- What it is for: the red beacon in the middle of a toy police car's white light bar. The bar must show on both sides of it.
- Datum: x rearward, y from the middle, z from the floor.
- The bar is moulded in ABS and runs across the car. Over y ±7.2 its section is constant: x 65.7 to 78.6 at the base (z 72.3), near upright to z 75, then sloping in to a flat top at z 77.9 between x 68.1 and 76.2.
- A 2.6 mm hole in the bar's top at x 72, y 0, is open down to z 74.
- The roof is flat at z 72.3 from x 63 to 80 under the beacon.
- Highest point allowed: z 90.
- It lands first when the car drops on its roof from 1.5 m, and small fingers will pick at it.
- 300,000 a year.

A cap that only sat on top of the bar could be picked off by an edge. This one straddles the bar and reaches down to the roof on both sides, so its front and back are harder to get under. Its two ends still cross the bar's top with an edge that a nail can find, and only the glued peg holds the cap down. It is moulded in red ABS, which needs no paint and takes cement.

The foot is 16.4 × 14.4 mm, and the top slopes in to a small flat at z 80.2. The bar's section passes through as a tunnel with about 0.1 mm of room at front and back. Between the two ends the inside is cored out to walls of about 1.1 mm, so only a thin frame at each end follows the bar. That avoids thick lumps that would sink.

A 2.46 mm peg with a tapered tip goes 3.3 mm down into the bar's hole and is glued there. The tunnel and the hollow are open at the foot and widen toward it, so one straight core forms them without a slide. The landing on its roof is still to be tested. So is the peg's hold: a loose cap is small enough to choke on, and the usual 90 N pull on a toy's small parts puts 90 / (π × 2.46 × 2.95) = about 4 MPa on the glue round the peg.

The part in build123d (millimetres):

```python
"""Light cap. Straddles the middle of the light bar."""

import math
from build123d import *

SLIP = 0.14
BAR_Z = 72.3
CAP_Y = 7.2
CAP_TUNNEL = [(65.6, 71), (65.7, 75.05), (68.05, 77.9), (76.3, 77.9), (78.6, 74.85), (78.72, 71)]
Y = Vector(0, 1, 0)
Z = Vector(0, 0, 1)
CUT = Mode.SUBTRACT


def spot(axis, u, v, level):
    """A sketch across "x" is drawn in (y, z), across "y" in (x, z), across "z" in (x, y)."""
    return Vector({"x": (level, u, v), "y": (u, level, v), "z": (u, v, level)}[axis])


def rect(u0, u1, v0, v1, radius=0):
    return [(u0, v0, radius), (u1, v0, radius), (u1, v1, radius), (u0, v1, radius)]


def outline(axis, corners, level, inset=0.0):
    """Lines and arcs through corners (u, v) or (u, v, radius), drawn in by inset all round."""
    points = [Vector(c[0], c[1]) for c in corners]
    hand = math.copysign(1, sum(a.cross(b).Z for a, b in zip(points, points[1:] + points[:1])))
    ends = []
    for k, p in enumerate(points):
        come, go = (p - points[k - 1]).normalized(), (points[(k + 1) % len(points)] - p).normalized()
        turn = math.atan2(come.cross(go).Z, come.dot(go))
        inward = Z.cross(come + go).normalized() * hand
        p += inward * (inset / math.cos(turn / 2))
        radius = corners[k][2] if len(corners[k]) > 2 else 0
        if radius:
            radius = max(radius - inset * hand * math.copysign(1, turn), 0.1)
            run = radius * math.tan(abs(turn) / 2)
            crown = p + (go - come).normalized() * (radius / math.cos(turn / 2) - radius)
            ends.append([p - come * run, crown, p + go * run])
        else:
            ends.append([p])
    ends = [[spot(axis, p.X, p.Y, level) for p in group] for group in ends]
    edges = []
    for k, group in enumerate(ends):
        if len(group) == 3:
            edges.append(Edge.make_three_point_arc(*group))
        edges.append(Edge.make_line(group[-1], ends[(k + 1) % len(ends)][0]))
    return edges


def sketch(axis, corners, level, inset=0.0):
    return Face(Wire(outline(axis, corners, level, inset)))


def stack(axis, *levels):
    """A faceted solid through (corners, level) or (corners, level, inset)."""
    return Solid.make_loft([sketch(axis, *level).outer_wire() for level in levels], ruled=True)


def peg(axis, at, diameter, start, end, draft=0.0):
    """A round boss or hole from start to end; it narrows by draft degrees on its way."""
    plane, length = Plane(spot(axis, *at, start), z_dir=spot(axis, 0, 0, end - start)), abs(end - start)
    if draft:
        return Solid.make_cone(diameter / 2, diameter / 2 - length * math.tan(math.radians(draft)), length, plane)
    return Solid.make_cylinder(diameter / 2, length, plane)


def stud(axis, at, diameter, start, end):
    """A peg with a lead-in at its end."""
    neck = end - math.copysign(0.35, end - start)
    return peg(axis, at, diameter, start, neck) + peg(axis, at, diameter, neck, end, 35)


with BuildPart() as cap:
    foot = rect(63.3, 79.7, -CAP_Y, CAP_Y, 0.6)
    add(stack("z", (foot, BAR_Z), (foot, 77.6, 0.1), (rect(68, 77.6, -4.8, 4.8, 0.6), 80.2)))
    extrude(sketch("y", CAP_TUNNEL, -9), 18, dir=Y, mode=CUT)
    # Cored out between its ends, round the peg that is glued into the bar
    room = stack("z", (foot, BAR_Z, 1.1), (foot, 77, 1.2), (rect(68.2, 77.3, -4.4, 4.4, 0.6), 79.1))
    add(room - peg("z", (72, 0), 3.4, 77.9, 80), mode=CUT)
    add(stud("z", (72, 0), 2.6 - SLIP, 78, 74.6))

result = cap.part
```
